Closes the rear of a small wet chamber in which a drink is handed over. x runs from the kiosk's middle, z from the floor.

- The chamber is a stainless trough, 1.5 mm thick, open at front and rear. Outside it spans x 43.5 to 396.5, its underside is at z 829.5, and its lower bends have a 3 mm outer radius. The joint to its end must be tight.
- The deck's underside is at z 1,056.
- A guide for a sliding gate is held on the inner face by three 4.8 mm tapping screws from outside: z 1,041, x 75, 185 and 295. The gate is pushed with up to 70 N.
- A proximity sensor with an M8 × 1 body screws through at x 298, z 1,026.5, and is locked by a nut.
- A cup sensor outside needs an M4 screw at x 245 and a 7 mm hole at x 236, both at z 891.
- Splashed with coffee and milk, washed.
- 150 a year.

This wall has to be watertight at its seam, washable, and firm enough to hold a gate guide and a threaded sensor. I make it from stainless steel 304, which welds to the trough and can be passivated with it.

The plate is 3 mm thick, twice the trough's sheet. That gives the sensor's M8 × 1 thread three turns, enough to set its distance before the nut locks it. The blank is laser-cut and the thread tapped afterwards.

It measures 353 × 225.5 mm. Width and lower edge match the trough's outside, and the 3 mm corner radii follow its bends, so the weld runs along one even edge. The top stops at z 1,055, 1 mm below the deck, so it can't hold the chamber off its seat.

The guide's screws have 5.5 mm clearance holes and bite into the guide. The cup sensor gets a 4.5 mm screw hole and its 7 mm hole beside it.

The part in build123d (millimetres):

```python
"""Chamber back."""

from types import SimpleNamespace
from build123d import *

CUT = Mode.SUBTRACT
DOWNWARD = (Align.CENTER, Align.CENTER, Align.MAX)
CLEAR = {2.5: 2.9, 3: 3.4, 4: 4.5, 5: 5.5, 6: 6.6, 8: 9, 16: 17.5}
DOWN = (0, 0, -1)
LEFT = (-1, 0, 0)
RIGHT = (1, 0, 0)
FRONT = (0, -1, 0)
BACK = (0, 1, 0)
SIDES = (1, -1)


def facing(at, way, x_dir=None):
    """A place whose z points along way: where a screw's head bears, or a hole starts."""
    return Location(Plane(at, x_dir=x_dir or (BACK if way[0] else RIGHT), z_dir=way))


def block(x, y, z, r=0, along=Axis.Z, mode=Mode.ADD):
    """A box between two values on each axis; its edges along one axis may be rounded."""
    box = Solid.make_box(abs(x[1] - x[0]), abs(y[1] - y[0]), abs(z[1] - z[0]), Plane((min(x), min(y), min(z))))
    add(box.fillet(r, box.edges().filter_by(along)) if r else box, mode=mode)


def drill(places, d, depth, start=0):
    with Locations(*[p * Pos(0, 0, -start) for p in places]):
        Cylinder(d / 2, depth, align=DOWNWARD, mode=CUT)


TAPPING_CLEAR = 5.5
SKIN = 1.5
BEND_R = 1.5
DECK_Z = 1058
DECK_T = 2
HATCH_X = 245
HATCH_W = 198
FOLD = BEND_R + SKIN
LIFT_X = HATCH_X
CHAMBER_X = (LIFT_X - 200, LIFT_X + 150)
CHAMBER_Y = (33, 215)
CHAMBER_Z = 831
CHAMBER_PLATE_T = 3
GATE_TRAVEL = 120
UNDER_CHAMBER = CHAMBER_Z - SKIN
SHUTTER_Y, SHUTTER_T = 24, 2
CUP_SENSOR_AT = Location(Plane((LIFT_X, CHAMBER_Y[1] + CHAMBER_PLATE_T, CHAMBER_Z + 60), x_dir=RIGHT, z_dir=BACK))
SENSOR_LEAD = -9
CHAMBER_FACE, CHAMBER_TOP = CHAMBER_Y[0] - CHAMBER_PLATE_T, DECK_Z - DECK_T - 1
SHUTTER_LAP, GROOVE_W = 9, 2.5
GATE_X = (LIFT_X - 187, LIFT_X - 57)
GATE_Z = DECK_Z - 7.5
GATE_GROOVE = 5
GATE_GUIDE_T = 10
GATE_FLAG_W = 20
GATE_FLAG_Z = GATE_Z - 24
GATE_SENSOR = facing((GATE_X[1] + GATE_TRAVEL - GATE_FLAG_W / 2, CHAMBER_Y[1], GATE_FLAG_Z), FRONT)
GROOVE_Y, SHUTTER_GUIDE_W, SHUTTER_GUIDE_T = CHAMBER_FACE - SHUTTER_Y - SHUTTER_T / 2, 24, 8
SHUTTER_GUIDE = SimpleNamespace(
    length=220, places=[facing((HATCH_X + s * (HATCH_W / 2 + 1), CHAMBER_FACE, 925), (0, 0, -s), (s, 0, 0)) for s in SIDES], screws=[facing((16.5, SHUTTER_GUIDE_T, k * 85), BACK) for k in (-1, 0, 1)],
    section=[(0, 0), (SHUTTER_GUIDE_W, 0), (SHUTTER_GUIDE_W, SHUTTER_GUIDE_T), (0, SHUTTER_GUIDE_T), *((x, GROOVE_Y + s * GROOVE_W / 2) for x, s in ((0, 1), (SHUTTER_LAP - 0.5, 1), (SHUTTER_LAP - 0.5, -1), (0, -1)))])
GATE_GUIDE = SimpleNamespace(
    length=270, places=[facing((LIFT_X - 60, y, GATE_Z), along, DOWN) for y, along in zip(CHAMBER_Y, (RIGHT, LEFT))], screws=[facing((9.5, -CHAMBER_PLATE_T, k * 110), FRONT) for k in (-1, 0, 1)],
    section=[(-4.5, 0), (15.5, 0), (15.5, GATE_GUIDE_T), *((s * GROOVE_W / 2, GATE_GUIDE_T - deep) for s, deep in ((1, 0), (1, GATE_GROOVE), (-1, GATE_GROOVE), (-1, 0))), (-4.5, GATE_GUIDE_T)])
SHUTTER_GUIDE_SCREWS, GATE_GUIDE_SCREWS = ([place * screw for place in guide.places for screw in guide.screws] for guide in (SHUTTER_GUIDE, GATE_GUIDE))

with BuildPart() as part:
    block((CHAMBER_X[0] - SKIN, CHAMBER_X[1] + SKIN), (CHAMBER_Y[1], CHAMBER_Y[1] + CHAMBER_PLATE_T), (UNDER_CHAMBER, CHAMBER_TOP), FOLD, Axis.Y)
    drill([CUP_SENSOR_AT], CLEAR[4], CHAMBER_PLATE_T)
    drill([CUP_SENSOR_AT * Pos(SENSOR_LEAD, 0)], 7, CHAMBER_PLATE_T)
    drill(GATE_GUIDE_SCREWS[3:], TAPPING_CLEAR, CHAMBER_PLATE_T)
    drill([GATE_SENSOR], 8, CHAMBER_PLATE_T)

result = part.part
```
